Three coil springs draw the two plates of a vacuum gate together, and each needs a seat that hangs from the counter plate and reaches toward the seal plate. Measured from the counter plate's rear face, which must stay flat to bear on a flange, there is a 16 mm hole through 4.5 mm with a recess 20 mm wide and 1 mm deep, then a PEEK guide block with a 16 mm hole in which the seat slides 1.9 mm (one block guides all three seats, 22 mm apart in a row); the spring, 13 mm outside, rests at 16 mm, and the seal plate comes as near as 18.7 mm. An 8 mm steel post with a 13 mm head runs through the spring and moves 3.8 mm, the spring pushes with up to 58 N, grease and zinc are banned at 1e-8 mbar and 150 °C, and 900 seats are used a year.

Steel parts move past this seat without grease, so it is turned from phosphor bronze, which runs dry against stainless steel. The grade must be CuSn8, which, unlike brass, has no more than a trace of zinc; free-cutting phosphor bronze has up to 4.5% and is ruled out.

It is a flanged cup. The spring pushes on its floor and so holds the 19 mm rim in the plate's recess; no other fixing is needed. The rim is 1 mm thick and lies flush with the rear face.

The pocket is 16 mm deep with a 2 mm floor. The cup therefore ends at 18 mm, 0.7 mm short of the seal plate at its nearest.

Outside, it measures 15.94 mm in the counter plate, for a close slip fit, and 15.8 mm beyond, where the PEEK needs room to grow in a bake: the block outgrows the steel plate and shifts its outer holes by about 0.1 mm. The gap is 0.1 mm a side cold, and widens a little as the holes grow too. The 13.8 mm pocket clears the spring by 0.4 mm a side and leaves a 1 mm wall. The 8.5 mm floor hole clears the post by 0.25 mm a side.

CAD program (CadQuery, mm):

```python
"""Spring cup. A slip fit in the counter plate; its spring draws it onto its rim."""

import cadquery as cq

COUNTER_T = 4.5
CUP_D, CUP_BORE, CUP_L, CUP_FLOOR, CUP_HOLE = 16, 13.8, 18, 2, 8.5  # the post runs clear through CUP_HOLE
BAKE_PLAY = 0.2  # room for PEEK to grow at 150 C
CUP_RIM = (19, 1)
RUN = 0.06

result = (
    cq.Workplane("XY")
    .circle(CUP_RIM[0] / 2)
    .extrude(-CUP_RIM[1])
    .faces(">Z")
    .workplane()
    .circle((CUP_D - RUN) / 2)
    .extrude(-COUNTER_T)
    .faces(">Z")
    .workplane()
    .circle((CUP_D - BAKE_PLAY) / 2)
    .extrude(-CUP_L)
    .faces(">Z")
    .workplane()
    .cboreHole(CUP_HOLE, CUP_BORE, CUP_L - CUP_FLOOR)
)
```
